- Closes the top of a robot's hollow arm and carries its cable entries. Datum: the elbow axis, x toward the arm's end plate at 511.5, and the flat top of the side walls.
- The walls' inner faces stand 120 mm from the middle at x = 108 and 144 mm at the end plate. Their top edges are level down to x = 223, then fall 120 mm over the next 215 mm, with a 500 mm radius between.
- A cross rib stands at x = 108.
- Two cables of 16 and 14 mm and a 10 mm air hose, 28 mm apart along x, come down at (420, -68). Beside them stands a post with two M5 screws at (390, -113) and (450, -113); it tips with up to 6 N m.
- A 70 mm tube with a 64 mm bore is welded on at (398, 5), leaning 20 degrees toward the elbow. A nut 46 mm across flats goes up into it from inside.
- 30 a year.

The roof has to follow the walls and close the box, so that the arm resists twisting. It is laser cut from 5 mm S235 and rolled to a 497 mm radius. That keeps it 3 mm below the walls' edges on the flat. Its own fall starts at x = 230, 7 mm before theirs, so the step grows to 7 mm at the rib. The step takes the weld. Its sides follow the walls with 0.1 mm of play. It starts at x = 106, just over the rib.

Cables and hose pass through a slot of 84 x 32 mm with 8 mm corners. Under the tube is a round 64 mm hole. Along the leaning tube it leaves 64 x cos 20° - 5 x sin 20° = 58 mm, so the gland's nut, 53 mm across corners, and a slim hand tool beside its flats pass from inside.

The post's two M5 threads are tapped straight into the sheet. Its foot tips over an edge 12 mm from the screws, so each sees 6 / 0.012 / 2 = 250 N. Five millimetres of steel thread carry that without a welded nut.

The part in CadQuery (millimetres):

```python
"""Arm roof. z from its flat top."""

import math
import cadquery as cq

ELBOW_R = 850
RUN = 0.1
SEAT_T = 19.5
COLUMN_DEPTH = 450
BACK_X = COLUMN_DEPTH / 2
RAIL_X = -BACK_X - SEAT_T
BLOCK_H = 55
CARRIAGE_W = 376
CARRIAGE_X = RAIL_X - BLOCK_H
ROOT_X = CARRIAGE_X - 2 * SEAT_T
CHAIN_X = -430
CHAIN_W = 110
CHAIN_T = 40
CHAIN_R = 125
CHAIN_Y = 57
CHAIN_PAD = 5
POST_Y = CHAIN_Y - CHAIN_R - CHAIN_T / 2 - CHAIN_PAD
CHAIN_POST_FOOT = 32
ARM_L, ARM_T, NOSE_R, ARM_TAPER = ELBOW_R + ROOT_X, 5, 118, 3.5
NOSE_TOP = 2870
ARM_TOP = 2990
CROWN_X, CROWN_R, CROWN_FOOT, ROOF_DROP, RIB_X = 230, 500, 15, 3, 108
GLAND_AT = (398, 5)
GLAND_STUB_D = 70
GLAND_STUB_WALL = 3


def row(count, pitch):
    return [(k - (count - 1) / 2) * pitch for k in range(count)]


CHAIN_POST_BOLTS = [(x, -CHAIN_POST_FOOT + 12) for x in row(2, 60)]


def roof_half_width(x):
    """Half the width between the arm's side sheets, less the running gap."""
    taper = math.radians(ARM_TAPER)
    return (NOSE_R - ARM_T - RUN + x * math.sin(taper)) / math.cos(taper)


CROWN_SLOPE = (ARM_TOP - NOSE_TOP) / (CROWN_X - CROWN_FOOT)

start = RIB_X - 2
foot_z = (start - CROWN_X) * CROWN_SLOPE
bend = math.atan(CROWN_SLOPE)
bend_r = CROWN_R - ROOF_DROP
bend_x = CROWN_X + bend_r * math.tan(bend / 2)


def on_bend(radius, angle):
    """A point of the crown's bend, by its angle from the flat top."""
    return (bend_x - radius * math.sin(angle), -bend_r + radius * math.cos(angle))


# the folded sheet
roof = (
    cq.Workplane("XZ")
    .moveTo(ARM_L, 0)
    .lineTo(bend_x, 0)
    .threePointArc(on_bend(bend_r, bend / 2), on_bend(bend_r, bend))
    .lineTo(start, foot_z)
    .lineTo(start + ARM_T * math.sin(bend), foot_z - ARM_T * math.cos(bend))
    .lineTo(*on_bend(bend_r - ARM_T, bend))
    .threePointArc(on_bend(bend_r - ARM_T, bend / 2), on_bend(bend_r - ARM_T, 0))
    .lineTo(ARM_L, -ARM_T)
    .close()
    .extrude(CARRIAGE_W / 2, both=True)
)

# its tapered sides
roof = roof.intersect(
    cq.Workplane("XY")
    .polyline([
        (0, -roof_half_width(0)),
        (ARM_L, -roof_half_width(ARM_L)),
        (ARM_L, roof_half_width(ARM_L)),
        (0, roof_half_width(0)),
    ])
    .close()
    .extrude(-ARM_L)
)

# openings for the gland, the chain and the chain post's bolts
chain = (CHAIN_X + ELBOW_R, CHAIN_Y - CHAIN_R)
gland_hole = (
    cq.Workplane("XY")
    .moveTo(*GLAND_AT)
    .circle(GLAND_STUB_D / 2 - GLAND_STUB_WALL)
    .extrude(-ARM_T)
)
chain_slot = (
    cq.Workplane("XY")
    .moveTo(*chain)
    .rect(CHAIN_W - 26, CHAIN_T - 8)
    .extrude(-ARM_T)
    .edges("|Z")
    .fillet(8)
)
bolt_holes = (
    cq.Workplane("XY")
    .pushPoints([(chain[0] + x, POST_Y + y) for x, y in CHAIN_POST_BOLTS])
    .circle(5 / 2)
    .extrude(-ARM_T)
)

result = roof.cut(gland_hole).cut(chain_slot).cut(bolt_holes)
```
